Design the output member of a planetary gearhead, which holds three planets and ends in the customer's shaft. All stations are from its rear end. The planets, Ø11.6 and 7 mm wide with a 0.5 mm washer on each side, turn on Ø4 pins 15.8 mm long at 9 mm radius, centred at 9.5 mm. The fixed ring's teeth leave Ø28.1 round them. From the rear, a Ø10 hub nose comes in 5 mm and a Ø8 sun gear reaches 14 mm. One bearing, 25 mm bore and 4 mm wide, sits at the rear end; another, 17 mm bore and 7 mm wide, starts at 19.5 mm and takes 350 N of thrust either way. A 17 mm lip seal runs from 27.9 to 32.9 mm. The shaft is 13 j6 from 34 to 53.5 mm, with M4 in its end. Peak torque is 4.6 N m, with 307 N of belt pull at mid-seat. Yearly need: 10,000.

Shaft and cage are one piece of 42CrMo4, so no joint lies between the pins and the pulley. It is turned from bar and milled, and its journals are ground. Only the seal's track is hardened, so the reamed pin holes keep their size.

Three windows, 14.6 by 8.1 mm, take each planet with its washers from the side, with 0.1 mm of end play. Between them stand three pillars about 12 mm wide at the rim and 5 mm deep. If the rear pin ends carry half the load, 85 N each, torque bends the pillars to about 11 MPa. Belt pull adds a few tens more, still low for this steel.

The pin holes are 0.015 mm under size for a press fit, and blind at 17.7 mm. A Ø11 bore, 15 mm deep, clears the hub's nose by 0.5 mm all round.

The seal's track is Ø16.98, so the front bearing slips over it to its Ø17.01 journal. A shoulder and a circlip groove hold that bearing both ways.

CAD program (FreeCAD, mm):

```python
"""Output carrier."""

import math
import FreeCAD as App
import Part
from FreeCAD import Vector

EDGE = 0.3  # lead-in on bores, spigots and shaft ends
SMALL_PRESS = 0.015
SEAT = 0.01
CLOSE = 0.02  # play of the front bearing's bore over the seal's track
PITCH = {2: 0.4, 2.5: 0.45, 3: 0.5, 4: 0.7, 6: 1}  # ISO metric coarse
TAP_DRILL = {2: 1.6, 2.5: 2.05, 3: 2.5, 4: 3.3, 6: 5}
DRILL_ANGLE = 140
RUN_OUT = 3  # pitches of drilled hole under a blind thread
BEARING_6903, BEARING_6705 = (17, 30, 7), (25, 32, 4)
CLIP_32 = (33.7, 1.2, 3.2, 5.4, 2.5, 6.6)
CLIP_17 = (16.2, 1, 2.3, 3.8, 1.7, 3.3)
CLIP_PLAY = 0.1
OUTPUT_SEAL = (17, 28, 5)
MODULE = 0.4
SUN_TEETH, PLANET_TEETH, PLANETS = 18, 27, 3
ORBIT_R = MODULE * (SUN_TEETH + PLANET_TEETH) / 2
PIN_D = 4
GEAR_CORNER_D = 56
HOUSING_L = 31
HOUSING_CLIP_Z = 2
SHIM_T = 0.3
RING_FROM = 9
RING_TO = 17
BOSS_SEAT_L = 8
CARRIER_Z = HOUSING_CLIP_Z + CLIP_32[1] + SHIM_T
BOSS_Z = HOUSING_L - BOSS_SEAT_L
BOSS_SHOULDER_Z = BEARING_6903[2]
OUTPUT_D, OUTPUT_REACH, OUTPUT_SEAT_L = 13, 26, 19.5  # 13 j6
OUTPUT_THREAD_L = 10  # M4 in the shaft's end
CARRIER_L = HOUSING_L + OUTPUT_REACH - CARRIER_Z
CAGE_D, CAGE_L, CAGE_SHOULDER_D = 27, 18.7, 20
CARRIER_BORE_D, CARRIER_BORE_L = 11, 15
WINDOW_W, WINDOW_H, WINDOW_R, WINDOW_FLOOR = 14.6, 8.1, 2.6, 2
PIN_HOLE_L = 17.7
MESH_Z = (RING_FROM + RING_TO) / 2 - CARRIER_Z
OUTPUT_BEARING_Z = BOSS_Z + BOSS_SHOULDER_Z - BEARING_6903[2] - CARRIER_Z
OUTPUT_CLIP_Z = OUTPUT_BEARING_Z + BEARING_6903[2]
JOURNAL_END = OUTPUT_CLIP_Z - CLIP_PLAY  # the circlip's groove begins here, so the clip lies on its front wall
SEAL_TRACK_D = OUTPUT_SEAL[0] - CLOSE  # the bearing slips over it
REAR_JOURNAL_D, FRONT_JOURNAL_D = BEARING_6705[0] + SEAT, BEARING_6903[0] + SEAT
CARRIER_OUTSIDE = [
    (REAR_JOURNAL_D, 0, EDGE), (REAR_JOURNAL_D, BEARING_6705[2]), (CAGE_D, BEARING_6705[2]), (CAGE_D, CAGE_L, EDGE),
    (CAGE_SHOULDER_D, CAGE_L), (CAGE_SHOULDER_D, OUTPUT_BEARING_Z), (FRONT_JOURNAL_D, OUTPUT_BEARING_Z), (FRONT_JOURNAL_D, JOURNAL_END),
    (SEAL_TRACK_D, JOURNAL_END), (SEAL_TRACK_D, CARRIER_L - OUTPUT_SEAT_L, 0.5), (OUTPUT_D, CARRIER_L - OUTPUT_SEAT_L), (OUTPUT_D, CARRIER_L, 0.6)]


def outside_profile(points):
    """The (diameter, z) corners of a shaft, with its chamfers written out."""
    return chamfered([(0, points[0][1]), *points, (0, points[-1][1])])[1:-1]


def bore_profile(points):
    """The (diameter, z) corners of a bore, with its chamfers written out."""
    return chamfered([(2 * GEAR_CORNER_D, points[0][1]), *points, (2 * GEAR_CORNER_D, points[-1][1])])[1:-1]


def chamfered(points):
    out = []
    for k, (d, z, *size) in enumerate(points):
        if not size:
            out.append((d, z))
            continue
        for near in (points[k - 1], points[k + 1]):
            way = Vector((near[0] - d) / 2, near[1] - z, 0)
            way.normalize()
            out.append((d + 2 * way.x * size[0], z + way.y * size[0]))
    return out


def half_section(corners):
    """The face of a closed (diameter, z) outline, to be revolved about z."""
    points = [Vector(d / 2, 0, z) for d, z in corners]
    return Part.Face(Part.makePolygon(points + points[:1]))


def to_axis(corners):
    return half_section([(0, corners[0][1]), *corners, (0, corners[-1][1])])


def band(d0, d1, z0, z1):
    return half_section([(d0, z0), (d1, z0), (d1, z1), (d0, z1)])


def turned(section):
    return section.revolve(Vector(0, 0, 0), Vector(0, 0, 1), 360)


def tapped_hole(size, length):
    """A blind thread from z = 0 downward, over its drilled run-out."""
    drill, bottom = TAP_DRILL[size], length + RUN_OUT * PITCH[size]
    point = drill / 2 / math.tan(math.radians(DRILL_ANGLE / 2))
    return turned(half_section([(0, 0), (size, 0), (size, -length), (drill, -length), (drill, -bottom), (0, -bottom - point)]))


carrier = turned(to_axis(outside_profile(CARRIER_OUTSIDE)))
carrier = carrier.cut(turned(band(CLIP_17[0], CAGE_D, JOURNAL_END, OUTPUT_CLIP_Z + CLIP_17[1])))
carrier = carrier.cut(turned(to_axis(bore_profile([(CARRIER_BORE_D, 0, EDGE), (CARRIER_BORE_D, CARRIER_BORE_L)]))))

window = Part.makeBox(CAGE_D / 2, WINDOW_W, WINDOW_H, Vector(WINDOW_FLOOR, -WINDOW_W / 2, MESH_Z - WINDOW_H / 2))
window = window.makeFillet(WINDOW_R, [e for e in window.Edges if abs(e.Length - CAGE_D / 2) < 1e-6])
pin_hole = Part.makeCylinder((PIN_D - SMALL_PRESS) / 2, PIN_HOLE_L, Vector(ORBIT_R, 0, 0))
for tool in (window, pin_hole):
    for k in range(PLANETS):
        carrier = carrier.cut(tool.rotated(Vector(0, 0, 0), Vector(0, 0, 1), 360 * k / PLANETS))

carrier = carrier.cut(tapped_hole(4, OUTPUT_THREAD_L).translated(Vector(0, 0, CARRIER_L)))

result = carrier.removeSplitter()
Part.show(result)
```
